Carrying water at up to 15 MPa and 6.9 L/min, this part of a pressure washer's lance puts the spray point 380 to 450 mm beyond the mouth of the coupling on the gun, and users lean on the tip with up to 30 N sideways. The coupling's mouth has an M12 x 1 thread about 25 mm deep, followed by a smooth 10 mm bore where the joint must be sealed; the nozzle has an M12 x 1 thread 13.5 mm deep and reaches 56 mm beyond its own mouth; both threads are put together with a thread sealant that also locks them. It lives outdoors, wet with water and detergent, and 60,000 are needed a year.

Bending decides the section, not pressure. With the tip 408 mm from the coupling, 30 N gives 12.2 N m at the coupling's mouth, just where the thread weakens the tube. A 12 mm tube with a 6 mm bore has a section modulus of 111 mm³ at the thread root, so the stress is 110 MPa. 304 stainless yields at about 205 MPa and doesn't rust.

The 6 mm bore keeps the water at about 4 m/s, so the tube costs almost no pressure.

It is sawn to 401 mm, with 352 mm left plain between the threads. The coupling end has 24 mm of M12 x 1, since it takes the bending, and the nozzle end has 12 mm. The nozzle end has no O-ring, so there the thread sealant has to hold the 15 MPa.

Beyond the long thread, a 9.92 mm nose enters the smooth bore. Its 7.6 mm groove takes a 7.5 x 1.5 O-ring, so the thread doesn't have to seal. The wall there is 0.8 mm, and 15 MPa inside stresses it to at most 65 MPa, at the bore. A short cone joins nose and thread.

The part in OpenSCAD (millimetres):

```openscad
// Lance tube.

$fn = 96;

LANCE_D = 12;
LANCE_BORE = 6;
LANCE_THREADS = [24, 12];
pitch = 1;
chamfer = 0.3;
thread_chamfer = 0.6 * pitch;

spigot_d = 9.92;
groove_d = 7.6;
groove_z = 2.5;
groove_w = 2;
shoulder_z = groove_z + groove_w + 7.5;
body_z = shoulder_z + 1;
length = body_z + LANCE_THREADS[0] + 352 + LANCE_THREADS[1];
eps = 0.01;

module lance_blank() {
    rotate_extrude()
        polygon([
            [0, 0],
            [spigot_d / 2 - chamfer, 0],
            [spigot_d / 2, chamfer],
            [spigot_d / 2, groove_z],
            [groove_d / 2, groove_z],
            [groove_d / 2, groove_z + groove_w],
            [spigot_d / 2, groove_z + groove_w],
            [spigot_d / 2, shoulder_z],
            [LANCE_D / 2, body_z],
            [LANCE_D / 2, length - thread_chamfer],
            [LANCE_D / 2 - thread_chamfer, length],
            [0, length]
        ]);
}

difference() {
    lance_blank();
    translate([0, 0, -eps])
        cylinder(d = LANCE_BORE, h = length + 2 * eps);
}
```
